- Spacer and guide inside a sprung post of a wheelchair drive.
- Datum: the aluminium floor on which it stands.
- An M6 threaded rod runs up through it. At 92 mm a second tube, 12 mm outside, rests on its end, and a nut further up holds the stack together with about 1 kN.
- A plastic spring seat slides along it and is pushed up against the underside of the 12 mm tube with 106 N.
- A rubber buffer, 20 mm outside and 56 mm long, is held on its lower part.
- A coil spring of 24 mm inside diameter stands round the tube and the buffer, and pushes the seat up from below.
- Some damp may get in.
- Needed: 1,200 a year.

A plain length of tube does this job, so it is sawn from 6061-T6 stock and tumbled to take off the burrs that would score the plastic seat.

The 6.6 mm bore passes the M6 rod freely. The outside has to be smaller than the 12 mm tube above, or the seat would have nothing to stop on. At 9 mm, with 0.2 mm of play round it, the seat still meets a ledge 1.3 mm wide. That is about 44 mm², so 106 N presses it with only 2.4 MPa.

The wall is then 1.2 mm and its section 29 mm². The nut's 1 kN gives 34 MPa, far below what the alloy bears. The length is 92 mm, which sets the height of the seat's stop.

The model, in build123d:

```python
"""Guide tube."""

from build123d import *

POST_FOOT = -34
INNER_FOOT = 100
PISTON_L = 12
GUIDE_D = 9
GUIDE_BORE = 6.6
CLAMPED_STROKE = 30
GUIDE_TOP = INNER_FOOT - PISTON_L - CLAMPED_STROKE


def outline(points, plane=Plane.XY):
    """A polygon; a third number rounds that corner, or chamfers it if it is negative."""
    with BuildSketch(plane) as sketch:
        Polygon(*[p[:2] for p in points], align=None)
        for x, y, size in (p for p in points if len(p) == 3):
            corner = sketch.vertices().sort_by_distance((x, y, 0))[0]
            fillet(corner, size) if size > 0 else chamfer(corner, -size)
    return sketch.sketch


def section(points):
    """Half a section, radius and height, to revolve about z."""
    return outline(points, Plane.XZ)


def tube(outside, bore, low, high, lead=0):
    edge = [-lead] * bool(lead)
    return section([(bore / 2, low, *edge), (outside / 2, low, *edge), (outside / 2, high, *edge), (bore / 2, high, *edge)])


bore = GUIDE_BORE
outside = GUIDE_D
width = GUIDE_TOP - POST_FOOT

with BuildPart() as part:
    revolve(tube(outside, bore, 0, width), Axis.Z)

result = part.part
```
